- A rubber flap covers the outlet port of a vacuum pump stage. This piece limits how far the flap opens, so that it shuts again in time at 1,440 rpm.
- Datum: the flap's hinge line, on the valve seat; x towards the port.
- Port: 14 mm diameter, centre at x = 22 mm. The gas should not be throttled much more than by the port itself.
- Flap: 3 mm thick, 24 mm wide, from x = -19 to +33 mm.
- Two M4 screws at x = -11 mm, 11 mm apart, with 7 mm spacers that hold this piece 2.5 mm above the seat.
- Load: 0.5 bar on the port, 8 N, at every opening.
- Hot oil with some water in it, up to 80 °C.
- 4,800 a year.

A curtain 3.5 mm high round a 14 mm port has the port's own area. More lift would only lengthen the flap's way back. Bending the strip up by 10° from the hinge line lets the flap rise 3.3 mm at the port's centre, a curtain of about 146 mm² against 154.

The heel is 19 mm long and 24 mm wide, like the flap's own. Standing 2.5 mm above the seat, it squeezes the 3 mm rubber and grips it. The tongue reaches 30 mm, just past the port, so the flap is backed over the whole opening.

I use 1.5 mm stainless sheet, since the oil carries water. It is laser cut, bent once and tumbled so that no edge cuts the rubber. Through the two 4.5 mm holes, 8 N × 33 mm on 15 mm of remaining width gives 47 MPa, low enough for repeated blows.

The model, in build123d:

```python
"""Flap stop. x = 0 is the flap's hinge line; z = 0 is the heel's underside, 2.5 mm above the valve seat."""

from build123d import *

CUT = Mode.SUBTRACT
ON = (Align.CENTER, Align.CENTER, Align.MIN)
DOWN = (0, -1, 0)
SIDES = (1, -1)
FLAP_SCREW_X = 13
FLAP_SCREW_Z = 5.5
FLAP_W = 24
FLAP_ROOT = 2
FLAP_HEEL = 19
FLAP_TONGUE = 33
FLAP_LIFT = 10
SHEET_T = 1.5


def bent_strip(flat, leg, angle, radius, t, width, holes, hole_d):
    """Sheet that lies on z = 0 up to x = 0 and bends upward from there."""
    with BuildPart() as part:
        with BuildSketch() as blank:
            Rectangle(flat, width, align=(Align.MAX, Align.CENTER))
            fillet(blank.vertices().group_by(Axis.X)[0], 3)
            with Locations(*holes):
                Circle(hole_d / 2, mode=CUT)
        extrude(amount=t)
        revolve(part.faces().sort_by(Axis.X)[-1], Axis((0, 0, radius + t), DOWN), angle)
        if leg:
            with Locations(Pos(0, 0, radius + t) * Rot(0, -angle, 0) * Pos(leg / 2, 0, -radius - t)):
                Box(leg, width, t, align=ON)
    return part.part


FLAP_HOLES = [(FLAP_ROOT - FLAP_SCREW_X, s * FLAP_SCREW_Z) for s in SIDES]
FLAP_STOP = dict(flat=FLAP_HEEL, leg=FLAP_TONGUE - 3, angle=FLAP_LIFT, radius=SHEET_T, t=SHEET_T, width=FLAP_W, holes=FLAP_HOLES, hole_d=4.5)

result = bent_strip(**FLAP_STOP)
```
